A toothed belt must slide off its motor pulley without the pulley being pulled, so the pulley's outer side wall has to come away. Design that wall. It also clamps the pulley onto the shaft.

Measure from the pulley's outer end face. The pulley has a 14 mm bore with a keyway, and its teeth are 30.7 mm across. The belt's back runs at 34 mm diameter. The motor shaft fills the bore but ends 1.5 mm below the face, with an M5 thread in its centre, 10 mm deep. One M5 screw, with an 8.5 mm head, pulls with about 3 kN and must press on the pulley, never on the shaft.

It turns at up to 3,000 rpm, so it should run true. We need 1,000 a year.

Everything here is round, so it is turned from 6061-T6 bar in one short cycle and anodised.

The rim is 36 mm across and stands 1 mm above the belt's back, enough to keep a wandering belt on. A nose 13.94 mm in diameter centres it in the pulley's 14 mm bore. The nose is 1 mm long; the shaft ends 1.5 mm down, so 0.5 mm stays free and the screw's pull goes into the pulley.

The screw head is smaller than the bore, so the disc bridges a hole. It is 3 mm thick plus the nose, and 3,000 / (π × 8.5 × 4) gives 28 MPa in shear, low for this alloy. Bending is harder on it. Half the pull, 1,500 N, has a lever of 2/π × (7 − 3.5) = 2.23 mm from the head to the bore's edge, and the section across the bore has (14 − 5.5) × 4² / 6 = 22.7 mm³: about 147 MPa on average, and more at the hole's edge, where the alloy yields at about 240. The disc holds at 3 kN but has little to spare, so the screw is tightened to 0.2 × 3,000 N × 0.005 m = 3 N·m, not to the 5.5 or so that an M5 usually gets. With a 12 mm screw, 7.5 mm is left in the shaft's thread.

The hole is 5.5 mm. The nose's edge is chamfered to find the bore, and the outer rim is chamfered for the fitter's fingers.

CAD program (CadQuery, mm):

```python
"""Pulley flange. The motor pulley's outer flange and clamping washer; its nose pilots in the pulley's bore."""

import cadquery as cq

LEAD_IN = 0.5
CLEARANCE = {2.5: 2.9, 3: 3.4, 4: 4.5, 5: 5.5, 6: 6.6}
FLANGE_D, FLANGE_T, FLANGE_PILOT, FLANGE_PLAY = 36, 3, 1, 0.06
SHAFT_D = 14


def turned(*profile):
    """A solid of revolution about Z through (radius, z)."""
    return cq.Workplane("XZ").polyline(profile).close().revolve(360, (0, 0, 0), (0, 1, 0))


bore, nose, rim = CLEARANCE[5] / 2, (SHAFT_D - FLANGE_PLAY) / 2, FLANGE_D / 2

result = turned((bore, -FLANGE_PILOT), (nose - 0.3, -FLANGE_PILOT), (nose, 0.3 - FLANGE_PILOT), (nose, 0), (rim, 0),
                (rim, FLANGE_T - LEAD_IN), (rim - LEAD_IN, FLANGE_T), (bore, FLANGE_T))
```
